- Keeps rain and dirt out of an empty thermometer pocket on top of a transformer.
- The pocket is a steel tube, closed at the bottom, so no oil or pressure reaches the cap.
- Datum: the pocket's shoulder, 26 mm across. Above it stands an M20 × 1.5 outside thread, 12 mm high overall, with a 3 mm relief at its foot.
- A crew member unscrews it by hand to insert a thermometer, perhaps after years in place.
- The steel below it can reach 100 °C on a hot day at full load. Outside air is −25 to 40 °C, with sun and rain.
- 1,000 a year, two per transformer.

After years in the rain this cap must still come off by hand. A steel cap could rust onto the steel thread; nylon can't, and it stands the 100 °C below it. I use black PA6, as the pigment shields it from sunlight.

At 1,000 a year it is turned from rod and tapped. A mould would need an unscrewing core for the thread, which so few simple caps wouldn't pay for.

The cap is 26 mm across, flush with the pocket's shoulder, and seats flat on it. There is no seal, because only rain has to be kept out: water would have to pass the seat and climb the thread to the pocket's mouth, 12 mm up.

The thread is 13 mm deep and the inside 16 mm, so the crown stays 4 mm clear of the pocket and the rim always seats first. Wall and crown are 3 mm thick.

CAD program (FreeCAD, mm):

```python
"""Pocket cap."""

import FreeCAD as App
import Part
from FreeCAD import Vector

POCKET_D = 20
POCKET_HEAD = 26
MOUTH = 0.3  # chamfer outside a tapped hole's thread

PITCH = 1.5
THREAD_END = 13

# The bore is the tap drill
bore, floor, head = (POCKET_D - PITCH) / 2, THREAD_END + 2 * PITCH, POCKET_HEAD / 2

# Head with its rounded top edge
body = Part.makeCylinder(head, floor + 3)
body = body.makeFillet(2, [e for e in body.Edges if e.CenterOfMass.z > floor])

# Tapped hole from below, with its chamfered mouth
body = body.cut(Part.makeCylinder(bore, floor))
body = body.cut(Part.makeCylinder(POCKET_D / 2, THREAD_END))
body = body.cut(Part.makeCone(POCKET_D / 2 + MOUTH, POCKET_D / 2, MOUTH))

result = body.removeSplitter()
Part.show(result)
```
